A competition robot lifts itself on a 4 mm polyethylene rope. The drum winds that rope.

Positions are measured from the drum's sprocket end:
- It lies between two hub flanges 324 mm apart. A spigot of 23.8 mm, 25 mm long, enters each end.
- The shaft inside has a 5 mm cross hole at 311.5 mm for the drive.
- The rope winds between 89 and 153 mm and pulls at about 121 mm. Its end must be held beyond the coil without chafing.
- The shaft gives 16 N m, which must become at least 900 N of rope pull. Design for 1 kN.
- The shaft is a 12.7 mm hexagon between bearings 416 mm apart. It is too slender to carry that pull alone.
- One a year.

The pull sets the largest drum: 16 N m at 900 N is a radius of 17.8 mm to the rope's middle. A 28 mm tube puts the rope at 16 mm and gives 1 kN.

With 2 mm walls its bore is 24 mm, which slides over the spigots. It must also spare the shaft from bending. 1 kN at 121 mm of a 324 mm span makes 76 N m. On a section of 992 mm³ that is 76 MPa, comfortable for 6061-T6.

A 5 mm hole through both walls at 311.5 mm takes the driving pin. At 16 N m the pin presses on each wall with about 60 MPa.

Two 5 mm holes in one wall, at 161 and 177 mm, hold the rope's end, which is laced through and knotted. They are countersunk to 8 mm so their outer edges don't cut it. The rope also bends over their inner edges, which would chafe it if they were left sharp. These are rounded by 0.4 mm, with a hooked deburring blade through the holes, before the tube is painted. The countersinks leave 0.5 mm of straight wall, so there is no room for a larger radius.

The tube is sawn, drilled in a jig, deburred and painted.

The model, in FreeCAD:

```python
"""Winch drum."""

import FreeCAD as App
import Part
from FreeCAD import Vector

THICK = 3
TUBE = 20
BEARING_FLANGE = 1.6
RING_PROUD = 0.4
RING_OUT = BEARING_FLANGE + RING_PROUD
PULLEY_W = 14
OUTPUT_COLLAR = THICK + RING_OUT
INNER_WEB = 231
ARM_X = INNER_WEB - TUBE / 2
KNEE_IN = ARM_X - TUBE / 2 - THICK
LANE_IN = 97
LANE_OUT = LANE_IN + THICK
WINCH_STANDOFF_L = 40
WINCH_FACE = -LANE_OUT - WINCH_STANDOFF_L - THICK
SPROCKET_X = WINCH_FACE + OUTPUT_COLLAR
DRUM_D = 28
DRUM_WALL = 2
DRUM_SPIGOT_L = 25
DRUM_PIN = 5
DRUM_FROM, DRUM_TO = SPROCKET_X + PULLEY_W + THICK, KNEE_IN - RING_OUT - THICK
DRUM_PIN_X = DRUM_TO - DRUM_SPIGOT_L / 2
ROPE_D = 4
ROPE_HOLES = (40, 56)
ROPE_HOLE_R = 0.4  # on their inner edges; the countersinks leave 0.5 of straight wall

Y = Vector(0, 1, 0)


def sleeve(d, bore, length):
    return Part.makeCylinder(d / 2, length).cut(Part.makeCylinder(bore / 2, length))


def make_winch_drum():
    """Stiffens the shaft under the rope, whose end is laced through the two countersunk holes and knotted."""
    seats = [x - DRUM_FROM for x in ROPE_HOLES]
    drum = sleeve(DRUM_D, DRUM_D - 2 * DRUM_WALL, DRUM_TO - DRUM_FROM)
    for z in seats:
        drum = drum.cut(Part.makeCylinder((ROPE_D + 1) / 2, DRUM_D, Vector(0, 0, z), Y))
    inner_edges = [e for e in drum.Edges if abs(e.CenterOfMass.y - DRUM_D / 2 + DRUM_WALL) < 0.5]
    drum = drum.makeFillet(ROPE_HOLE_R, inner_edges)  # the rope bends over these
    drum = drum.cut(Part.makeCylinder(DRUM_PIN / 2, 2 * DRUM_D, Vector(0, -DRUM_D, DRUM_PIN_X - DRUM_FROM), Y))
    for z in seats:
        # 45 degree countersink, ROPE_D in radius at the top of the drum and run on 1 mm past it
        base = Vector(0, DRUM_D / 2 - ROPE_D / 2, z)
        drum = drum.cut(Part.makeCone(ROPE_D / 2, ROPE_D + 1, ROPE_D / 2 + 1, base, Y))
    return drum


result = make_winch_drum()
Part.show(result)
```
